- One of the ten inner supports of a walk-in switchgear building, which stands on soft ground and clear of the snow.
- Datum: the pile's axis at ground level, where the site's footing holds it.
- A square cap plate of 400 mm lies on the pile, with its underside at 880 mm.
- On the cap runs a grid beam. Its web stands 50 mm outboard of the axis.
- A stiffening plate 10 mm thick and 210 mm high passes right through the pile, across the building. Its top is level with the pile's top. Its lower edge is 249 mm long and must stick out on both sides.
- Load: up to 30 kN downward through the beam's web, which is all that the ground takes.
- Outdoors, -40 to +40 °C.
- 400 a year.

The ground limits this support, not the steel, so a plain length of pipe is enough. It is sawn to 880 mm from 219 x 8 pipe in mild steel, which welds readily to the cap and the stiffening plate.

- **Diameter.** The beam's web, 50 mm off the axis, falls well inside the pipe. The stiffening plate's 249 mm lower edge stands out 15 mm on each side, which leaves room for a weld.
- **Slot.** One cut 11 mm wide and 210 mm deep goes through both walls and is open at the top. The 10 mm plate drops in from above and rests on the slot's floor.
- **Stress at the slots.** Compression plus bending gives 30,000/5,127 + 30,000 x 50/252,000 = 12 MPa, far below the 235 MPa yield.

Paint follows the welding, so that it covers the seams.

The part in build123d (millimetres):

```python
"""Middle pile."""

from build123d import *

GRID_TOP = 1200
GRID_H = 300
PILE_D = 219
PILE_WALL = 8
CAP = 400
CAP_T = 20
GUSSET_H = 210
GUSSET_T = 10
PILE_H = GRID_TOP - GRID_H - CAP_T
CUT = Mode.SUBTRACT


def poly(*points):
    return Face(Wire.make_polygon([Vector(*p) for p in points]))


def rect(u0, u1, v0, v1, r=0):
    face = poly((u0, v0), (u1, v0), (u1, v1), (u0, v1))
    return face.fillet_2d(r, face.vertices()) if r else face


def pad(w, h, u=0, v=0, r=0):
    """A rectangle about its middle."""
    return rect(u - w / 2, u + w / 2, v - h / 2, v + h / 2, r)


def disc(d, u=0, v=0):
    return Face(Wire.make_circle(d / 2, Plane((u, v, 0))))


def ring(d, bore, u=0, v=0):
    return Face(disc(d, u, v).outer_wire(), [disc(bore, u, v).outer_wire()])


def extrude_on(plane, sketch, start, end, mode=Mode.ADD):
    faces = sketch if isinstance(sketch, list) else [sketch]
    extrude([plane.offset(min(start, end)) * face for face in faces], abs(end - start), dir=plane.z_dir, mode=mode)


def extrude_z(sketch, z0, z1, mode=Mode.ADD):
    """The sketch is drawn in (x, y)."""
    extrude_on(Plane.XY, sketch, z0, z1, mode)


gussets = 1

with BuildPart() as pile:
    extrude_z(ring(PILE_D, PILE_D - 2 * PILE_WALL), 0, PILE_H)
    for i in range(gussets):
        extrude_z(Rot(0, 0, 90 * i) * pad(CAP, GUSSET_T + 1), PILE_H - GUSSET_H, PILE_H, CUT)

result = pile.part
```
